- Guides a robot's cable harness as it turns into the hollow pivot of the elbow.
- Datum: the pivot's axis on its outer face, z = 0; x points to where the harness comes from.
- Pivot: bore 40 across, which must stay open. Two of its M4 screws, at x = 29, y = ±16.75, can hold this part.
- The harness, 13 across, runs along x at z = 20 and must be guided at x = 52, free to slide and twist; clips elsewhere grip it.
- It passes a bought rubber grommet for a 26 hole in 1.5 sheet.
- A cover closes the space at z = 38.
- Load: the light pull of the harness as the elbow swings 260°.
- Behind a sealed cover; 2,000 a year.

The grommet wants 1.5 mm sheet, and the load is small, so one bent strip of that thickness is enough. Any steel is stiff enough at that thickness; this is S355, and zinc protects it.

The foot lies under two screws that the pivot needs anyway, so no extra holes are drilled. It starts at x = 23.5, which keeps 3.5 mm clear of the 40 mm bore, and it widens to 46 mm to reach round both screws. The rest is 34 mm wide.

At x = 52 the strip turns up at a right angle, with an inside radius equal to its thickness. The 26 mm hole sits at z = 20. Its lower edge is 4 mm above the end of the bend, so bending does not pull it out of round. It also has 4 mm of sheet at the sides and above.

The top is rounded and ends at z = 37, just under the cover. The laser cuts outline and holes in the flat, and one bend finishes the piece.

CAD program (CadQuery, mm):

```python
"""Cable bracket. On the axis of the stub, lying on z = 0; the harness passes along x through the upright leg."""

import math
import cadquery as cq

M4_CLEAR = 4.5
STUB_PCD, STUB_COUNT, STUB_START = 67, 6, 30
BRACKET_T, BRACKET_OUT, BRACKET_UP, BRACKET_HOLE, BRACKET_W = 1.5, 52, 20, 26, 34


def bolt_circle(pcd, count, start):
    turns = [math.radians(start + 360 * k / count) for k in range(count)]
    return [(pcd / 2 * math.cos(t), pcd / 2 * math.sin(t)) for t in turns]


BRACKET_SCREWS = [p for p in bolt_circle(STUB_PCD, STUB_COUNT, STUB_START) if p[0] > 1]  # a cable bracket lies under two of a stub's screws
BRACKET_FOOT = (BRACKET_SCREWS[0][0] - 5.5, 23)  # where it starts, and its half width

bend, top = BRACKET_OUT - BRACKET_T, BRACKET_UP + BRACKET_W / 2

bracket = (
    cq.Workplane("XZ")
    .polyline([
        (BRACKET_FOOT[0], 0),
        (BRACKET_OUT + BRACKET_T, 0),
        (BRACKET_OUT + BRACKET_T, top),
        (BRACKET_OUT, top),
        (BRACKET_OUT, BRACKET_T),
        (BRACKET_FOOT[0], BRACKET_T),
    ])
    .close()
    .extrude(BRACKET_W / 2, both=True)
)
bracket = bracket.faces(">X").edges("<Z").fillet(2 * BRACKET_T)
bracket = bracket.edges(cq.selectors.NearestToPointSelector((BRACKET_OUT, 0, BRACKET_T))).fillet(BRACKET_T)
bracket = bracket.edges("|X").edges(">Z").fillet(BRACKET_W / 2 - 1)

foot = (
    cq.Workplane("XY", origin=(BRACKET_FOOT[0], 0, 0))
    .box(12, 2 * BRACKET_FOOT[1], BRACKET_T, centered=(False, True, False))
    .edges("|Z")
    .fillet(3)
)
screw_holes = cq.Workplane("XY").pushPoints(BRACKET_SCREWS).circle(M4_CLEAR / 2).extrude(BRACKET_T)
harness_hole = cq.Workplane("YZ", origin=(bend, 0, BRACKET_UP)).circle(BRACKET_HOLE / 2).extrude(9)

result = bracket.union(foot).cut(screw_holes).cut(harness_hole)
```
